This tube guides a 0.5 kg extinguishing capsule as gas throws it from a drone. Datum: the tube's rear face.

- Capsule: 66 mm across, with a felt sealing band 66.8 mm across that starts 27 mm from the datum. It should leave at about 14 m/s, with no more than 2.5 bar behind it.
- Breech plug at the rear: M70 × 1 thread, engaged within the first 11 mm, then a 68.1 mm nose reaching 19 mm in. Its O-ring, of 2 mm cord, sits at 16 mm and seals on a 68.2 mm bore.
- Saddle above: fits a 73 mm outside diameter. Three ribs, 4.7 mm wide and reaching in to a radius of 35.5 mm, centre on 76, 94 and 112 mm.
- Recoil into the ribs: 1.2 kN, with margin.
- Pressure: 10 bar if the relief valve has to open.
- Room: 300 mm long. Five a year.

The felt band sets the bore at 67 mm and the saddle sets the outside at 73 mm. That leaves a 3 mm wall, of which the M70 thread takes half. It is turned from drawn 6061-T6 tube, with thread and seal seat cut in one chucking so that they run true to each other.

The capsule needs ½ × 0.5 × 14² = 49 J. A length of 253 mm gives the band 226 mm of travel, so the mean force is 217 N, or 0.6 bar. That leaves room for a falling pressure within the 2.5 bar.

Behind the thread a short ramp leads the O-ring down into its 68.2 mm seat, so the ring never drags over a sharp edge. Three grooves, 5 mm wide and 1.2 mm deep, take the ribs. They leave 1.8 mm of wall, and 10 bar there gives 1 MPa × 33.5 / 1.8 = 19 MPa. Both ends are chamfered 0.5 mm.

The model, in build123d:

```python
"""Barrel."""

from build123d import *

LEAD_IN = 0.5
MOUTH_X = -281
BARREL_D = 73
BARREL_BORE = 67
BARREL_L = 253
FLANGE_T = 3
FINE_PITCH = 1
THREAD_L = 11
SEAL_RAMP = (12, 13.5)
SEAL_LAND = 20
BREECH_THREAD = 70
BREECH_SEAT = 68.2
BREECH_X = MOUTH_X + BARREL_L + FLANGE_T
CLAMP_X = -122
KEYS_X = (-18, 0, 18)
KEY_W = 5
KEY_DEPTH = 1.2
KEYS_Z = [BREECH_X - FLANGE_T - CLAMP_X - x for x in KEYS_X]


def outline(points, plane=Plane.XZ):
    """A closed polygon whose normal is the plane's; on the XZ plane it is the (radius, z) section of a round piece."""
    area = sum(a[0] * b[1] - b[0] * a[1] for a, b in zip(points, points[1:] + points[:1]))
    with BuildSketch(plane) as sketch:
        Polygon(*(points if area > 0 else points[::-1]), align=None)
    return sketch.sketch


def span(u, v, plane=Plane.XY, radius=0):
    """A rectangle between two pairs of limits."""
    with BuildSketch(plane) as sketch:
        with Locations((sum(u) / 2, sum(v) / 2)):
            Rectangle(abs(u[1] - u[0]), abs(v[1] - v[0]))
        if radius:
            fillet(sketch.vertices(), radius)
    return sketch.sketch


def socket_profile(outside_d, thread_d, seat_d):
    """A tube's end that takes a plug, from inside outward: the thread's core clears the seal, which a ramp then leads into the bored seat."""
    r, thread, core, c = outside_d / 2, thread_d / 2, (thread_d - FINE_PITCH) / 2, LEAD_IN
    return [(seat_d / 2, SEAL_RAMP[1]), (core, SEAL_RAMP[0]), (core, THREAD_L), (thread, THREAD_L), (thread, c), (thread + c, 0), (r - c, 0), (r, c)]


r, bore, c = BARREL_D / 2, BARREL_BORE / 2, LEAD_IN
with BuildPart() as barrel:
    revolve(outline([*socket_profile(BARREL_D, BREECH_THREAD, BREECH_SEAT), (r, BARREL_L - c), (r - c, BARREL_L), (bore + c, BARREL_L), (bore, BARREL_L - c),
                     (bore, SEAL_LAND + 1), (BREECH_SEAT / 2, SEAL_LAND)]), Axis.Z)
    for z in KEYS_Z:
        revolve(span((r - KEY_DEPTH, r), (z - KEY_W / 2, z + KEY_W / 2), Plane.XZ), Axis.Z, mode=Mode.SUBTRACT)

result = barrel.part
```
